Each driven wheel of a robot vacuum hangs on a swinging arm that is also its gearbox. This part closes the gearbox and carries the arm's outer pivot. Two per robot, 100,000 a year; the left and right gearboxes are mirror images.

Datum: pivot axis at x 0, z 0 at the gearbox floor.
- Gearbox: rim at z 12; outline round circles of radius 15.5 at x 0 and 20.5 at x 34 and 56; walls 2 mm at the floor, drafted to 1.65 mm at the rim.
- Posts for 2.2 mm screws: (14, ±19), (72, ±14.6).
- Gear pins, 2 mm, at x 13 and 34, end at z 14.6. The output shaft, 8 mm, turns at x 56 and ends at z 14.
- The pivot turns in an 8.3 mm bore. Its lower half is in the chassis, from z 16.8 to 18.8; its upper half is in the wheel housing screwed on top, from z 16.6 to 18.6.
- Pivot load: about 20 N, through a 30° swing.
- At full drop, the corner at the lower of the two posts (14, ±19) rests on a chassis edge with about 16 N.

Left and right gearboxes are mirror images, but everything this cover touches is symmetrical about the line of shafts. Keeping the cover symmetrical too lets one mould serve both sides.

It is a 2 mm plate with an ear at each post. The ears also take the 16 N at full drop, and PA6 stands the repeated knocks.

The pivot is moulded on: an 11 mm shoulder up to z 16.4, which leaves 0.2 mm to the wheel housing, then a journal 8 mm across and 2.8 mm long. Of that, 2 mm lies in the bore: 20 N on 8 × 2 mm is 1.25 MPa, light work for nylon swinging dry. A 4.6 mm hole from inside cores the shoulder, so that it cools evenly.

Small caps over the gear pins make their holes 2.7 mm deep, more than the plate alone gives. The output shaft runs in an 8.2 mm hole. The holes' mouths are chamfered, since pins and shaft must all enter at once. The gear pins, a press fit in 1.97 mm holes, also centre the journal. A short rim inside the gearbox wall, round the pivot, has over 0.2 mm of play and only backs them up.

CAD program (CadQuery, mm):

```python
"""Arm cover."""

import math
import cadquery as cq

THIN = 2.0
DRAFT = 0.5
PLAY = 0.2
SMALL_BOSS = 4.6
SMALL_CLEAR = 2.5
LEAD_IN = 0.4  # chamfer of seats and shaft ends
CASE_H = 12  # every gear case: floor 0 to 2, cover from 12
GEAR_PIN, GEAR_PIN_Z = 2, (0.6, 14.6)  # shut in between floor and cover
WHEEL_STAGES = [(0.5, 10, 42, 0.4), (0.7, 12, 48, 0.3), (0.8, 12, 43, 0.3)]  # 60:1
ARM_X = 127
ARM_POSTS = [(14, 19), (14, -19), (72, 14.6), (72, -14.6)]
WELL_X = (104, 143.6)


def centres(stages):
    """How far each shaft of a train lies from its motor, which is on the pivot axis."""
    return [sum(m * (a + b) / 2 for m, a, b, _ in stages[:k]) for k in range(len(stages) + 1)]


ARM = centres(WHEEL_STAGES)[-1]


def level(z):
    return cq.Workplane("XY", origin=(0, 0, z))


def pin_places(stages):
    return [(x, 0) for x in centres(stages)[1:-1]]


def arm_plan(z, inset=0.0):
    """A smooth outline round the row of shafts, drawn at height z."""
    middle = centres(WHEEL_STAGES)[2]
    r, q = 15.5 - inset, 20.5 - inset
    lean = math.acos((r - q) / middle)
    c, s = math.cos(lean), math.sin(lean)
    half = (lean + math.pi / 2) / 2
    hc, hs = math.cos(half), math.sin(half)
    return (
        level(z)
        .moveTo(r * c, r * s)
        .lineTo(middle + q * c, q * s)
        .threePointArc((middle + q * hc, q * hs), (middle, q))
        .lineTo(ARM, q)
        .threePointArc((ARM + q, 0), (ARM, -q))
        .lineTo(middle, -q)
        .threePointArc((middle + q * hc, -q * hs), (middle + q * c, -q * s))
        .lineTo(r * c, -r * s)
        .threePointArc((-r, 0), (r * c, r * s))
        .close()
    )


shoulder = WELL_X[1] - ARM_X - 0.2
pins = pin_places(WHEEL_STAGES)

cover = arm_plan(CASE_H).extrude(THIN).union(
    level(CASE_H).pushPoints(ARM_POSTS).circle((SMALL_BOSS + 0.6) / 2).extrude(THIN)
)

pilot = (
    arm_plan(CASE_H - 1.5, THIN + 0.1).extrude(1.5)
    .cut(arm_plan(CASE_H - 1.5, THIN + 1.3).extrude(1.5))
    .intersect(level(CASE_H - 1.5).center(-6, 0).rect(28, 40).extrude(1.5))
)
cover = cover.union(pilot)

# the arm's outer journal
journal = (
    level(CASE_H + THIN).circle(11 / 2).extrude(shoulder - CASE_H - THIN)
    .union(level(shoulder).circle(8 / 2).extrude(2.8))
)
cover = cover.union(journal)
cover = cover.cut(level(CASE_H).circle(4.6 / 2).extrude(shoulder + 1 - CASE_H, taper=DRAFT))

# pin caps
cover = cover.union(
    level(CASE_H + THIN).pushPoints(pins).circle(4.8 / 2).extrude(GEAR_PIN_Z[1] + 1.2 - CASE_H - THIN)
)
cover = cover.cut(
    level(CASE_H).pushPoints(pins).circle((GEAR_PIN - 0.03) / 2).extrude(GEAR_PIN_Z[1] + 0.1 - CASE_H)
)

cover = cover.cut(level(CASE_H).center(ARM, 0).circle((8 + PLAY) / 2).extrude(THIN))
cover = cover.cut(level(CASE_H).pushPoints(ARM_POSTS).circle(SMALL_CLEAR / 2).extrude(THIN))

# lead-ins of the pin holes and of the arm's shaft hole
cover = cover.edges(
    cq.selectors.BoxSelector((pins[0][0] - 1, -1, CASE_H - 0.1), (pins[-1][0] + 1, 1, CASE_H + 0.1))
).chamfer(0.3 + 0.03 / 2)
cover = cover.edges(
    cq.selectors.BoxSelector((ARM - 1, -1, CASE_H - 0.1), (ARM + 1, 1, CASE_H + 0.1))
).chamfer(LEAD_IN)

result = cover
```
